A hydraulic jack's pump draws oil from the floor of its reservoir. Dirt under the inlet ball would stop the pump, so the suction port needs a strainer.

1. The port is a pocket 7 mm across and 5 mm deep in an iron floor. A 3.5 mm hole continues down from its centre.
2. Nothing may stand above the floor.
3. Particles larger than 1 mm must be kept out.
4. Each upstroke draws 2.3 cm³ in about half a second, by suction alone, so the resistance must be small.
5. The part stays in place for the life of the jack, with no further piece to hold it. Oil flows downwards only.
6. Medium: mineral oil, without pressure.
7. Quantity: 100,000 a year.

Suction always pulls downwards, so the strainer can be a small cap standing on the pocket's floor, where the flow itself holds it. I mould it in PA6, which resists the oil.

It is a thimble 5 mm high, open at the bottom, and its top lies flush with the reservoir floor. At 7.2 mm outside it is 0.2 mm tight in the pocket, with a tapered lower edge to start it. The room inside, about 5 mm across, spreads the flow from the holes to the 3.5 mm way.

Six 1 mm holes go through the 1 mm top. Their 4.7 mm² passes 4.6 cm³/s at about 1 m/s, which costs little suction. Pins on the mould's core form the holes, so nothing is drilled afterwards.

CAD program (OpenSCAD, mm):

```openscad
// Filter. Flush with the reservoir's floor; the suction draws it onto its seat.

$fn = 96;

FILTER_D = 7;
FILTER_H = 5;
FILTER_WALL = 1;
FILTER_HOLE = 1;
PLASTIC_TIGHT = 0.2;

eps = 0.01;

// A solid of revolution about z, from (radius, height) corners.
module turned(profile) {
    rotate_extrude() polygon(profile);
}

r = (FILTER_D + PLASTIC_TIGHT) / 2;
room = FILTER_D / 2 - FILTER_WALL;

module thimble() {
    difference() {
        turned([
            [room + 0.1, 0],
            [r - 0.3, 0],
            [r, 0.6],
            [r, FILTER_H],
            [0, FILTER_H],
            [0, FILTER_H - FILTER_WALL],
            [room - 0.1, FILTER_H - FILTER_WALL]
        ]);
        for (a = [0 : 60 : 300])
            rotate([0, 0, a])
                translate([room - 0.8, 0, -eps])
                    cylinder(d = FILTER_HOLE, h = FILTER_H + 2 * eps);
    }
}

thimble();
```
